A drone's 1.35 kg battery slides in from the rear, and this part closes the open side of its plastic case and guides it on a fixed rail; x is measured from the drone's middle plane, y rearward from the bulkhead that stops the battery, z from mid-height. The rail is a T, 165 mm long from y = 0, with a neck 6 mm high from x = 14.5 and a head 16 mm high from 17.5 to 19.5; the case meets the part at x = 21.2, from y = 2 to 173.5 and z = ±42.5, with screw bosses at y = 6.2 and 169.3, z = ±38.3, and at y = 169.3, z = 0, and it breathes at y = 10, z = 24; floor and roof lie at z = ±45.5, each with a rib at least 2.7 mm high outward of x = 21.6. The battery must enter only one way round and stand 3 g landings; 4,000 are needed a year.

The rail needs the same slot over the whole length, so the part is an extrusion in 6063-T6, sawn and then milled at both ends to 173.5 mm. It butts on the bulkhead and ends flush with the case.

The slot clears the T by 0.3 mm all round, and its lips are 1.4 mm thick. The plate is 1.5 mm thick and 89.4 mm high. Its edges stand 2.2 mm proud of the case and run behind the ribs of floor and roof, which keeps the battery from tipping off the rail; 0.8 mm stays free above and below.

Five 3.2 mm holes take the case's screws. The one at mid-height lies in the slot, behind the rail's end. Its screw head stands in the slot, so a battery offered back to front stops against the rail. A 3 mm hole lets the case breathe.

The model, in FreeCAD:

```python
"""Battery rail plate. Lid and rail of a battery; its front end butts on the bulkhead, which lies at y = -78 here: add 78 for the brief's y"""

import FreeCAD as App
import Part
from FreeCAD import Vector

LEFT = Vector(-1, 0, 0)
SIDES = (1, -1)

DECK_Z = 288
TRAY_Z = 379
SPINE_FRONT = -78
TAIL_Y = 95.5
PACK_IN = 21.2
PACK_FRONT = -76
PACK_END = TAIL_Y
PACK_HIGH = 42.5
VENT_D = 3
SPINE_HIGH = (TRAY_Z - DECK_Z) / 2
RAIL_NECK, RAIL_HEAD, RAIL_BACK, RAIL_FACE, RAIL_PLAY = 3, 8, 17.5, 19.5, 0.3  # T rail of a battery
PLATE_T = 1.5
PLATE_HIGH = SPINE_HIGH - 0.8
PACK_EDGE = 4.2
PACK_SCREWS = [*((y, side * (PACK_HIGH - PACK_EDGE)) for y in (PACK_FRONT + PACK_EDGE, PACK_END - PACK_EDGE) for side in SIDES), (PACK_END - PACK_EDGE, 0)]  # the last one's head closes the T slot, so that a pack goes in one way only
PACK_VENT = (-68, 24)  # y, z
HOOK = [(RAIL_FACE + RAIL_PLAY, RAIL_HEAD + RAIL_PLAY), (RAIL_BACK - RAIL_PLAY, RAIL_HEAD + RAIL_PLAY), (RAIL_BACK - RAIL_PLAY, RAIL_NECK + RAIL_PLAY), (15.8, RAIL_NECK + RAIL_PLAY),
        (15.8, RAIL_HEAD + 2), (PACK_IN - PLATE_T, RAIL_HEAD + 2), (PACK_IN - PLATE_T, PLATE_HIGH), (PACK_IN, PLATE_HIGH)]
RAIL_PLATE = [*((x, -z) for x, z in HOOK), *HOOK[::-1]]
PLATE_HOLES = [*((spot, 3.2) for spot in PACK_SCREWS), (PACK_VENT, VENT_D)]

corners = [Vector(x, SPINE_FRONT, z) for x, z in RAIL_PLATE]
profile = Part.Face(Part.makePolygon([*corners, corners[0]]))
plate = profile.extrude(Vector(0, PACK_END - SPINE_FRONT, 0))

drills = [Part.makeCylinder(d / 2, PLATE_T + 1.2, Vector(PACK_IN + 1, y, z), LEFT) for (y, z), d in PLATE_HOLES]
plate = plate.cut(drills)

result = plate
Part.show(result)
```
